This plate carries both sprung electrodes of a spot welding head. Required: 60 a year.

The datum is the middle of its upper front edge; depths are downward. On the front go two 12 mm miniature rails at 16.4 mm either side, each with M3 screws at 41.5, 66.5 and 91.5 mm. Their blocks are 27 mm wide, run 3 mm off the plate and rise to 27 mm below the datum. A stop bar, 10 mm high, sits under the rails with M3 screws at 20 mm either side, 113 mm down. Two sensors use M2 screws at 14.5 and 19.5 mm either side, 20.5 mm down.

A slide behind has M4 threads at 27 mm either side, 20 mm down, and on the centreline at 47 and 84 mm. A spring block on the top edge has M4 screws at 24 mm either side, 5 mm behind the front; each pulls up with 530 N.

The plate is 62 mm wide and 118 mm high, which takes in the outer screws and ends level with the stop bar. It is 10 mm thick, so the M4 threads in its top edge sit in the middle with 3 mm of metal on both sides. They are 12 mm deep. At 530 N each screw sees about 60 MPa.

The blocks reach to within 2.9 mm of the centreline and run only 3 mm off the plate, so the two middle screws to the slide are sunk 4.2 mm and their heads lie below the surface. The outer two are above the blocks' highest position and need no counterbore.

Rail and stop bar threads are M3 straight through. The M2 threads for the sensors are 5.5 mm deep. Milled 6061 keeps the moving head light. Front and top edge are machined and tapped, then the plate is anodised black.

CAD program (CadQuery, mm):

```python
"""Head plate."""

import cadquery as cq


def row(count, pitch):
    """Evenly spaced places about zero."""
    return [(k - (count - 1) / 2) * pitch for k in range(count)]


SIDES = (-1, 1)
PITCH = {2: 0.4, 3: 0.5, 4: 0.7, 5: 0.8, 8: 1.25, 12: 1.75}
CLEAR = {2: 2.4, 3: 3.4, 4: 4.5, 5: 5.5}
COUNTERBORE = {3: 6.1, 4: 7.8, 5: 9.5}
HEAD_W = 62
HEAD_T = 10
HEAD_BOTTOM = 944
HEAD_TOP = 1062
HEAD_EDGE_HOLES, HEAD_MIDDLE_HOLES = [(-27, 1042), (27, 1042)], [(0, 978), (0, 1015)]
TWIN = 16.4  # each electrode slide from the middle
MINI_RAIL_L = 83
MINI_RAIL_HOLES = row(3, 25)
STOP_H = 10
STOP_HOLES = row(2, 40)
MINI_RAIL_Z = HEAD_BOTTOM + STOP_H + MINI_RAIL_L / 2
FLAG_Z = 1038
TRIGGER_STROKE = 2
VANE_H = 3
TRIGGER_HOLES = (14.5, 19.5)
TRIGGER_Z = FLAG_Z + VANE_H / 2 + TRIGGER_STROKE
SPRING_BLOCK_HOLES = row(2, 48)


def blind_tap(m, depth):
    """Sizes for cboreHole: the tap drill runs two pitches past the thread."""
    return round(m - PITCH[m], 1), m, depth, depth + 2 * PITCH[m]


def make_head_plate():
    """Origin: middle of the upper front edge."""
    return (
        cq.Workplane("XY", origin=(0, 0, HEAD_BOTTOM - HEAD_TOP))
        .box(HEAD_W, HEAD_T, HEAD_TOP - HEAD_BOTTOM, centered=(True, False, False))
        # front face
        .copyWorkplane(cq.Workplane("XZ"))
        .pushPoints([(x, z - HEAD_TOP) for x, z in HEAD_EDGE_HOLES])
        .hole(CLEAR[4])
        .pushPoints([(x, z - HEAD_TOP) for x, z in HEAD_MIDDLE_HOLES])
        .cboreHole(CLEAR[4], COUNTERBORE[4], HEAD_T - 5.8)
        .pushPoints([(s * TWIN, MINI_RAIL_Z - HEAD_TOP + z) for s in SIDES for z in MINI_RAIL_HOLES])
        .hole(3)
        .pushPoints([(x, HEAD_BOTTOM + STOP_H / 2 - HEAD_TOP) for x in STOP_HOLES])
        .hole(3)
        .pushPoints([(s * x, TRIGGER_Z - HEAD_TOP) for s in SIDES for x in TRIGGER_HOLES])
        .cboreHole(*blind_tap(2, 5.5))
        # upper edge
        .copyWorkplane(cq.Workplane("XY"))
        .pushPoints([(x, HEAD_T / 2) for x in SPRING_BLOCK_HOLES])
        .cboreHole(*blind_tap(4, 12))
    )


result = make_head_plate()
```
